Design the swinging front plate of a belay device. It opens by 150 degrees to let the rope in; shut, it carries half of every fall.

Datum: hinge centre, plate shut, x right, y up. The space behind the plate is 15.5 mm deep.

- Hinge pin: 7.4 mm shank with a 10 mm head, leaving 3.15 mm for the plate.
- Cam axle at (-31, 11): a 7.4 mm neck, 3.9 mm long, that the plate must slide onto as it shuts. Its 10 mm head stands 5.3 mm above the plate's rear face and must pass on the way.
- Carabiner, 12 mm bar, at (-71.5, 6).
- Open stop: a steel shoulder behind the plate, 8 mm from the hinge at (-7.6, -2.9), at the edge of a recess 1.8 mm deep. Its face looks down and to the right, and runs at 32 degrees to the x axis.

The axle pushes with 3.6 kN, up and to the left; the carabiner pulls with 2 kN. The belayer's finger needs a smooth place along the upper edge. Outdoor use, low weight, 200,000 a year.

The plate needs strength and a lot of forming. I use 6061 sheet, 3 mm thick: it is pressed soft, then solution-treated, quenched, aged to T6 and anodised. The volume pays for the dies.

The axle's head decides the form. A bridge, sheared from the plate along one side and raised by 5.8 mm, lets the head pass with 0.5 mm to spare. Beside it a slot with a round end, about 8.4 mm wide at the neck and flared toward its mouth, takes the neck. The axle pushes toward this end and toward the window beyond, so the web between slot and window is 6.6 mm wide. It remains the weakest place.

The eye sits on a boss raised by 2.6 mm, which stiffens it. A half-sheared pip, 1.5 mm high and 8 mm from the hinge, meets the steel shoulder when the plate is open. The upper edge is rolled into a lip of 6 mm outer radius, with a flat for the finger.

The part in FreeCAD (millimetres):

```python
"""Side plate, drawn open: seen from the front, it is turned 150 degrees clockwise from shut, about the hinge centre. Its rear face is at z = 15.5."""

import FreeCAD as App
import Part
from FreeCAD import Vector
from math import atan, atan2, cos, degrees, hypot, radians, sin, tan


def at(way, x, y=0):
    """The point x along a direction and y to its left."""
    c, s = cos(radians(way)), sin(radians(way))
    return x * c - y * s, x * s + y * c


SIDE_T = 3
GAP = 15.5  # depth of the space behind the plate
AXLE, NECK_R = (-31, 11), 3.7  # from the hinge pin
SWING = 150
LIP = [(-7.5, -7.2, 0), (36, -15.2, 45), (78, 6.3, 0)]
SIDE = [*LIP, (80.2, 14, 25), (75.3, 47.5, 16), (50, 43.3, 100), (20, 32.7, 70), (-3.7, 11.7, 40), (-14, -2, 6.5)]
WINDOW = [(35.7, -9.5, 2.7), (53.9, -5, 5), (54.2, 5.8, 4.5), (42.9, 4.3, 3), (41.9, -1.3, 5),
          (35.7, -3.7, 2.7)]
SIDE_EYE = [(64.5, 38.4), (70, 36.2), (72.4, 29.5), (68, 21.2), (61.5, 21.5), (56, 29), (58, 35.8)]  # shut, it bears on the carabiner
LANCE = [(12, 6, 0), (20.5, 12, 0), (35.5, 17.5, 0), (46, 17.5, 0)]  # the bridge is sheared from the plate along this line
RAMP_WAY, NEAR_RAMP, FAR_RAMP = 48, (14.8, 23.4), (45.5, 38.8)  # foot and top, from the hinge
BRIDGE_RISE, EYE_RISE, RAMP_R, EDGE_R = 5.8, 2.6, 3, 0.8
LIP_R, LIP_END_WAY, REST_W, REST_L, REST_END = 2 * SIDE_T, 252, 1.5, 14.5, 7.5
LIP_FADE = [(-1, -5), (5, 25), (10, 54), (14, 81), (17, 108), (20, 138), (23, 172), (26, 183)]  # length along the lip, its curl there
PIP_WAY, PIP_R, PIP_D, PIP_H = 212, 8, 3.2, 1.5
SLOT_WAY, SLOT_R, SLOT_END = degrees(atan2(AXLE[1], AXLE[0])) - SWING, hypot(*AXLE), 4
SLOT = [(-3.6, -NECK_R, SLOT_END), (4.1, -NECK_R, SLOT_END), (4.3, 11, 1), (-5.7, 9, 1)]  # flared; its end stops on the axle's neck
HINGE_BORE = 7.5
UP = Vector(0, 0, 1)


def path(corners, plane=App.Placement(), closed=False):
    """Lines from corner to corner (x, y, radius), rounded where the radius is not 0."""
    edges = []
    first = last = None
    for i, (x, y, r) in enumerate(corners):
        corner = start = middle = end = Vector(x, y, 0)
        if r:
            back = (Vector(*corners[i - 1][:2], 0) - corner).normalize()
            on = (Vector(*corners[(i + 1) % len(corners)][:2], 0) - corner).normalize()
            half = back.getAngle(on) / 2
            start = corner + back * (r / tan(half))
            middle = corner + (back + on).normalize() * (r / sin(half) - r)
            end = corner + on * (r / tan(half))
        start, middle, end = [plane.multVec(p) for p in (start, middle, end)]
        if i:
            edges.append(Part.makeLine(last, start))
        else:
            first = start
        if r:
            edges.append(Part.Arc(start, middle, end).toShape())
        last = end
    if closed:
        edges.append(Part.makeLine(last, first))
    return Part.Wire(edges)


def outline(corners, plane=App.Placement()):
    return path(corners, plane, closed=True)


def sketch_plane(origin, x_dir, normal):
    return App.Placement(origin, App.Rotation(x_dir, normal.cross(x_dir), normal, "ZXY"))


def level(z):
    return App.Placement(Vector(0, 0, z), App.Rotation())


def upright(way, about=(0, 0)):
    """A sketch plane with x along a direction and y toward the front."""
    return sketch_plane(Vector(*about, 0), Vector(*at(way, 1), 0), Vector(*at(way, 0, -1), 0))


def edges_at(shape, z):
    return [e for e in shape.Edges if all(abs(p.z - z) < 1e-4 for p in e.discretize(3))]


def edges_over(shape, line):
    """Those edges that follow a line, seen from the front."""
    edges = []
    for e in shape.Edges:
        t = e.getParameterByLength(e.Length / 2)
        middle = e.valueAt(t)
        if abs(e.tangentAt(t).z) < 0.9 and line.distToShape(Part.Vertex(middle.x, middle.y, 0))[0] < 0.01:
            edges.append(e)
    return edges


def edge_around(shape, point):
    """The edge whose centre is nearest to a point."""
    return min(shape.Edges, key=lambda e: e.CenterOfMass.distanceToPoint(point))


def longest(edges):
    """A fillet on this edge runs on along its tangent neighbours."""
    return max(edges, key=lambda e: e.Length)


def ramp(foot, top, start, end, lift):
    """The ramp's profile, from the start on the foot's side to the end on the top's side."""
    shift = lift * tan(atan(BRIDGE_RISE / (foot - top)) / 2)  # keeps the thickness on the slope
    low, high = GAP + lift, GAP + BRIDGE_RISE + lift
    return [(start, low, 0), (foot + shift, low, RAMP_R + SIDE_T - lift), (top + shift, high, RAMP_R + lift),
            (end, high, 0), (end, -20, 0), (start, -20, 0)]


def side_form(lift, shear=0):
    """All that lies behind the side plate's inner face (lift = 0) or its outer face (lift = SIDE_T); shear sets the bridge's cut edge back."""
    # bridge over the axle's head
    form = Part.Face(outline(ramp(*FAR_RAMP, 120, 0, lift), upright(225))).revolve(Vector(), UP, 360)
    near = Part.Face(outline(ramp(*NEAR_RAMP, -150, 150, lift), upright(RAMP_WAY, at(RAMP_WAY, 0, 150))))
    form = form.common(near.extrude(Vector(*at(RAMP_WAY, 0, -300), 0)))

    lance = Part.Face(outline([*LANCE, (250, 0, 0), (150, -250, 0), (0, -50, 0)], level(GAP + lift)))
    if shear:
        lance = lance.makeOffset2D(shear, 2)
    form = form.cut(lance.extrude(UP * GAP)).removeSplitter()

    # boss that stiffens the eye
    x, y = 63, 27.7
    foot = Vector(x, y, GAP + lift)
    top = foot + UP * EYE_RISE
    sections = []
    for centre, major, minor in ((foot, 13.2, 11), (top, 7, 4.8)):
        major_end = centre + Vector(*at(108, major + lift / 5), 0)
        minor_end = centre + Vector(*at(108, 0, minor + lift / 5), 0)
        sections.append(Part.Wire(Part.Ellipse(major_end, minor_end, centre).toShape()))
    form = form.fuse(Part.makeLoft(sections, True))
    form = form.makeFillet(RAMP_R + SIDE_T - lift, [edge_around(form, foot)])
    form = form.makeFillet(RAMP_R + lift, [edge_around(form, top)])

    # half-sheared pip: it stops the open plate on the steel shoulder
    pip = Part.makeCylinder(PIP_D / 2, PIP_H, Vector(*at(PIP_WAY, PIP_R), GAP + lift - PIP_H))
    return form.cut(pip)


def rolled_lip():
    line = path(LIP)
    along = line.Edges[0].tangentAt(0)
    # the plane across the lip: x points out of the plate and y to the back, from the middle of the curl
    origin = Vector(*LIP[0][:2], GAP + LIP_R)
    across = sketch_plane(origin, along.cross(UP), along)
    inner_r = LIP_R - SIDE_T
    outer = [across.multVec(Vector(x, y, 0)) for x, y in ((0, LIP_R), (LIP_R, 0), (0, -LIP_R))]
    inner = [across.multVec(Vector(x, y, 0)) for x, y in ((0, -inner_r), (inner_r, 0), (0, inner_r))]
    profile = Part.Wire([
        Part.Arc(*outer).toShape(),
        Part.makeLine(outer[2], inner[0]),
        Part.Arc(*inner).toShape(),
        Part.makeLine(inner[2], outer[0]),
    ])
    lip = line.makePipeShell([profile], True)

    sections = []
    for length, curl in LIP_FADE:  # it runs out toward the hinge
        ways = (90 - curl, -15 - curl / 2, -120)
        corners = [(*at(way, 1), 0) for way in ways] + [(*at(way, 2 * LIP_R), 0) for way in ways[::-1]]
        sections.append(outline(corners, App.Placement(origin + along * length, across.Rotation)))
    lip = lip.cut(Part.makeLoft(sections, True, False, False, 8))

    top = GAP + 2 * LIP_R
    end = Vector(*LIP[-1][:2], top)
    end_along = line.Edges[-1].tangentAt(0)
    # finger rest
    rest = [(-REST_END, 0, 0), (-REST_END - 1, REST_W, 2), (-REST_END - REST_L, REST_W, 3), (-REST_END - REST_L - 4, 0, 0)]
    lip = lip.fuse(Part.Face(outline(rest, sketch_plane(end, end_along, UP))).extrude(UP * -SIDE_T))
    # its end slopes back to the rest
    slope = [(0, SIDE_T - 2 * LIP_R, 0), (5, SIDE_T - 2 * LIP_R, 0), (5, 1, 0), (-REST_END, 1, 0), (-REST_END, -SIDE_T - 1.5, 2)]
    out = end_along.cross(UP)
    slope_plane = sketch_plane(end - out * (2 * LIP_R), end_along, out)
    lip = lip.cut(Part.Face(outline(slope, slope_plane)).extrude(out * (4 * LIP_R)))
    square = [(-50, -50, 0), (50, -50, 0), (50, 50, 0), (-50, 50, 0)]
    beyond = Part.Face(outline(square, upright(LIP_END_WAY, LIP[-1][:2])))
    lip = lip.cut(beyond.extrude(Vector(*at(LIP_END_WAY, 0, 50), 0)))

    fade_edges = [e for e in lip.Edges if isinstance(e.Curve, Part.BSplineCurve)]
    return lip.makeFillet(EDGE_R, [longest(edges_at(lip, top)), longest(fade_edges)])


# Eye, window and slot
eye_curve = Part.BSplineCurve()
eye_curve.interpolate([Vector(x, y, 0) for x, y in SIDE_EYE], PeriodicFlag=True)
eye = Part.Wire(eye_curve.toShape())
window = outline(WINDOW)
slot = outline(SLOT, sketch_plane(Vector(*at(SLOT_WAY, SLOT_R), 0), Vector(*at(SLOT_WAY, 1), 0), UP))

through = UP * (2 * GAP)
plate = Part.Face(outline(SIDE)).extrude(through)
plate = plate.cut(Part.Face(eye).extrude(through)).cut(Part.Face(window).extrude(through))  # flat beyond the eye's boss
plate = plate.common(side_form(SIDE_T, shear=0.03)).cut(side_form(0))
for line in (path(SIDE[2:] + SIDE[:1]), window):
    plate = plate.makeFillet(EDGE_R, edges_over(plate, line))
plate = plate.makeFillet(0.4, edges_over(plate, eye))  # as far as tumbling rounds this keen edge
plate = plate.cut(Part.Face(slot).extrude(through))
plate = plate.fuse(rolled_lip())
plate = plate.cut(Part.makeCylinder(HINGE_BORE / 2, 2 * GAP))

result = plate.removeSplitter()
Part.show(result)
```
